Resin is freed of air under full vacuum in a tank with a removable lid. Design the lid plate. Positions are from the tank's axis, x right and y rear.
- It sits on a flat rim, 260 mm inside and 310 mm outside, with an O-ring in the rim's face.
- Four M6 hand knobs hold it, 146 mm from the axis at 45°.
- A filler neck of 53 mm bore is welded on at (0, −85).
- A lifting handle is welded on top, centred at (−30, 10), with its feet 96 mm apart from front to rear.
- Five G1/4 fittings screw in: desiccant column (100, −42), gauge (30, 18), vacuum valve (−75, 65), float switch (−85, −35) and return line (75, 70).
- One person lifts it off for cleaning with solvent.
- 120 a year.

Full vacuum presses on the lid with 0.1 MPa. I use a flat disc of 304, laser cut, because a dished lid would need a form tool and leave no flat seats for the fittings.

The disc is 310 mm across and 6.35 mm thick. Supported at the rim's 130 mm radius, it sees 1.24 × 0.1 × 130² / 6.35² = 52 MPa at the middle. The gauge hole nearby about doubles that to 104 MPa, against a proof stress near 205 MPa. With 4.76 mm plate the same spot would see 185 MPa, too close. The middle sinks about 0.4 mm.

The thickness also gives each G1/4 thread nearly five turns, so no bosses are needed. The knobs pass through 7 mm holes. At under 4 kg the plate lifts off easily.

The part in FreeCAD (millimetres):

```python
"""Tank A lid."""

import math
import FreeCAD as App
import Part
from FreeCAD import Vector

SLAB = 6.35
G14 = 13.16  # ISO 228 pipe thread G1/4

# the places on the lid are measured from the tank's axis
d = 260
dryer = (100, -42)
gauge = (30, 18)
vacuum = (-75, 65)
level = (-85, -35)
spill = (75, 70)
filler = (0, -85)

RING_W = 25
RING_BOLT = 16
FILLER_BORE = 53


def grid(wide):
    return [(i * wide / 2, j * wide / 2) for i, j in ((-1, -1), (1, -1), (1, 1), (-1, 1))]


def drill(points, d):
    """Cutters for through holes; threads stand at their major diameter."""
    return [Part.makeCylinder(d / 2, SLAB + 2, Vector(x, y, -1)) for x, y in points]


ring_bolts = grid((d + 2 * RING_BOLT) / math.sqrt(2))

lid = Part.makeCylinder(d / 2 + RING_W, SLAB)
holes = drill(ring_bolts, 7)
holes += drill([filler], FILLER_BORE)
holes += drill([dryer, gauge, vacuum, level, spill], G14)
lid = lid.cut(holes)

result = lid
Part.show(result)
```
